Please design the part that keeps a motor's front ball bearing in its seat. The bearing is a 6205, 52 mm outside, pushed in from the front against a shoulder.

Take the outer ring's front face as datum. The ring stands 0.15 mm proud of the aluminium bracket round it. Ahead of the bracket's face is a round room of 75 mm diameter, and a shaft seal closes it 7.4 mm ahead of the datum. The bracket has four bosses on a 62 mm circle, at 0, 90, 180 and 270 degrees, each deep enough for 10 mm of M4 thread.

A circlip on the shaft, about 33 mm across its lugs, turns just ahead of the bearing and is fitted with pliers after your part. A spring and the rotor's weight push the bearing forward with about 100 N. It runs in air with some grease, from cold to about 100 °C. One per motor, 20,000 a year.

A flat ring does the job: it bears on the outer ring inside and is screwed to the bracket outside. I stamp it from 2.5 mm DC01 and zinc plate it.

The 46 mm bore overlaps the 52 mm bearing by 3 mm all round, yet leaves more than 6 mm round the circlip for the pliers. The outside is 74 mm, which clears the room by 0.5 mm. Four 4.5 mm holes take M4 cap screws in the bracket's bosses.

Thickness is limited by the seal. Plate and screw head together are 2.5 + 4 = 6.5 mm, so 0.9 mm is left. Since the bearing stands 0.15 mm proud, the screws pull the plate onto the ring before it can meet the bracket. The plate stays slightly bent and keeps pressing when the aluminium grows more than the steel.

The part in build123d (millimetres):

```python
"""Bearing retainer."""

from math import cos, radians, sin
from build123d import *

FRONT_SHOULDER_D = 46
RETAINER_D = 74
RETAINER_T = 2.5
RETAINER_PCD = 62
RETAINER_ANGLES = (0, 90, 180, 270)
RETAINER_HOLE = 4.5


def polar(radius, angle):
    return radius * cos(radians(angle)), radius * sin(radians(angle))


def circle_of(pcd, angles, z=0):
    """Places on a bolt circle, each with its x pointing outward."""
    return [Location((*polar(pcd / 2, a), z), (0, 0, a)) for a in angles]


with BuildPart() as retainer:
    with BuildSketch():
        Circle(RETAINER_D / 2)
        Circle(FRONT_SHOULDER_D / 2, mode=Mode.SUBTRACT)
        with Locations(*circle_of(RETAINER_PCD, RETAINER_ANGLES)):
            Circle(RETAINER_HOLE / 2, mode=Mode.SUBTRACT)
    extrude(amount=RETAINER_T)

result = retainer.part
```
